- Sits inside the first tube of a telescopic rod on a cave robot, guides the second stage, keeps it from turning and keeps dust out.
- Datum: the nut's face at the bottom of the tube's bore, z = 0; x points to the tube's long side.
- Tube: 25 mm bore. Its end is cut at 39 degrees and crosses the axis at z = 91.6. A radial 3 mm hole goes through its wall on the +x side at z = 6.1.
- Second stage: 13.88 mm, hard anodised aluminium. Its rear end rests at z = 0.6 and travels 67 mm; for assembly it is set 72 mm out. A lug at that end, 3 mm wide and 3 mm long, reaches 10 mm from the axis on the -x side.
- Wiper: O-ring 13.5 x 1.5.
- Loads: 90 N across the foot, 70 mm beyond the mouth at full reach; 0.2 N m of twist.
- Greased, dusty, -20 °C. 80 a year.

Guiding, keying and sealing meet in one sleeve, so I turn it from acetal, which runs well on hard anodising. The bore is 14 mm, 0.12 mm over the rod, and the outside is 24.95 mm for the tube.

At full reach 24 mm of guide is left. The side load then presses the mouth with about 90 x (70 + 24) / 24 = 350 N. Sideways, that is 3 MPa on 14 x 8 mm. Towards the tube's short side the mouth ends 5.7 mm sooner, which leaves 18.3 mm of guide and raises the push to 90 x 94 / 18.3 = 460 N. Only 2.8 mm of land lies beyond the wiper there, which makes 12 MPa.

A 3.2 mm slot through the -x wall takes the lug. It is open at the rear and ends at z = 78.2, which leaves room for the 72 mm setting. The wiper's groove, 16.5 mm across and 2 mm wide, starts at z = 81.1. The slot therefore stops 2.9 mm short of it and the seal stays whole.

The mouth is milled to the tube's 39 degrees. A blind 3 mm hole on the +x side meets the hole in the tube, so a pin can hold the liner. It leaves 2.3 mm of wall, and the pin can't touch the rod.

CAD program (CadQuery, mm):

```python
"""Tube liner. Z runs along the rod, and the nut's face, the brief's z = 0, lies at Z = 86.9."""

import math
import cadquery as cq

CHAMFER = 0.3
FINE = 1  # pitch of the screw that drives the second stage
WIPER_BORE, WIPER_CORD, WIPER_GROOVE = 13.5, 1.5, 2  # O-ring
WIPER_D = WIPER_BORE + 2 * WIPER_CORD

TIP_D = 14
SLANT = 39
FOOT_END = 178.5
TURNS = 67
TIP_STROKE = TURNS * FINE
NUT_END = 86.9
TIP_START = 87.5
TIP_LUG = 3
LINER_D, LINER_PIN, LINER_WIPER = 25, 93, 168
LINER_SLOT_END = TIP_START + TIP_LUG + TIP_STROKE + 6  # longer than the stroke: the tip is set 72 out before the telescope is run home on its screw
SLOT_PLAY = 0.2
LINER_PIN_D = 3
LINER_HOLE_END = 9.3


def long_side(end, diameter):
    """Z up to which the blank for a slanted end reaches."""
    return math.ceil(end + diameter / 2 * math.tan(math.radians(SLANT)) + 0.5)


outer_r = (LINER_D - 0.05) / 2
bore_r = TIP_D / 2
blank_end = long_side(FOOT_END, LINER_D)

# Turned blank with the wiper's groove
liner = (
    cq.Workplane("XZ")
    .polyline([
        (bore_r + CHAMFER, NUT_END),
        (outer_r - CHAMFER, NUT_END),
        (outer_r, NUT_END + CHAMFER),
        (outer_r, blank_end),
        (bore_r, blank_end),
        (bore_r, LINER_WIPER + WIPER_GROOVE),
        (WIPER_D / 2, LINER_WIPER + WIPER_GROOVE),
        (WIPER_D / 2, LINER_WIPER),
        (bore_r, LINER_WIPER),
        (bore_r, NUT_END + CHAMFER),
    ])
    .close()
    .revolve(360, (0, 0, 0), (0, 1, 0))
)

# The slanted end, which rises towards +X
slant = cq.Plane(
    origin=(0, 0, FOOT_END),
    xDir=(0, 1, 0),
    normal=(-math.sin(math.radians(SLANT)), 0, math.cos(math.radians(SLANT))),
)
liner = liner.cut(cq.Workplane(slant).rect(2 * LINER_D, 2 * LINER_D).extrude(LINER_D))

# A slot with round ends along Z, for the tip's lug
slot_width = TIP_LUG + SLOT_PLAY
liner = liner.cut(
    cq.Workplane("YZ")
    .center(0, (NUT_END + LINER_SLOT_END) / 2)
    .slot2D(LINER_SLOT_END - NUT_END + slot_width, slot_width, 90)
    .extrude(-LINER_D)
)

# Blind hole for the pin
liner = liner.cut(
    cq.Workplane("YZ", origin=(LINER_HOLE_END, 0, LINER_PIN))
    .circle(LINER_PIN_D / 2)
    .extrude(LINER_D)
)

result = liner
```
